- Last nozzle of a diffusion pump. It blows oil vapour from the jet stack straight into the foreline, and drives the pumped gas ahead of it.
- Mounted in the stack's upright aluminium wall: 2 mm thick, 225 mm inside radius, with a round hole of 76 mm. The axis is horizontal and radial.
- The foreline begins 258 mm from the pump's axis, in line with the nozzle, with a bore of 152 mm. The stack is lowered past that edge with the nozzle fitted.
- A horizontal disk lies 60 mm below the nozzle's axis, inside the wall.
- Vapour: about 300 Pa and 270 °C. The boiler can feed 12,100 mm² of throat in all, and the other nozzles use about 10,000.
- Silicone oil and vacuum on all sides; no outside load.
- One per pump, 60 pumps a year.

The boiler has about 2,100 mm² of throat left for this nozzle. A 52 mm bore gives π/4 × 52² = 2,120 mm².

After 8 mm of straight throat the bore widens to 70 mm over the next 40 mm, about 13° to each side. The area grows 1.8 times, which lets the vapour expand past the speed of sound before it leaves.

The nozzle is 48 mm long and ends 254 mm from the pump's axis. That is as near the foreline as I dare go: 4 mm remain when the stack is lowered past its edge. The inner end stands 19 mm inside the wall.

Outside it is a plain cylinder of 75.8 mm, which slips into the round hole with 0.2 mm of play and is welded there. At the mouth 2.9 mm of wall is left. I turn and bore it from thick 6061 aluminium tube, which saves cutting out a solid core and welds to the aluminium wall.

The part in CadQuery (millimetres):

```python
"""Ejector. Z is the nozzle's axis and points outward, to the foreline; z = 0 is the inner end, 206 mm from the pump's axis."""

import cadquery as cq

SLIP = 0.2
EJECTOR_D = 76
EJECTOR_L = 48
EJECTOR_BORE = [(26, 0), (26, 8), (35, EJECTOR_L)]
outside = [((EJECTOR_D - SLIP) / 2, 0), ((EJECTOR_D - SLIP) / 2, EJECTOR_L)]

result = (
    cq.Workplane("XZ")
    .polyline(outside + EJECTOR_BORE[::-1])
    .close()
    .revolve(360, (0, 0, 0), (0, 1, 0))
)
```
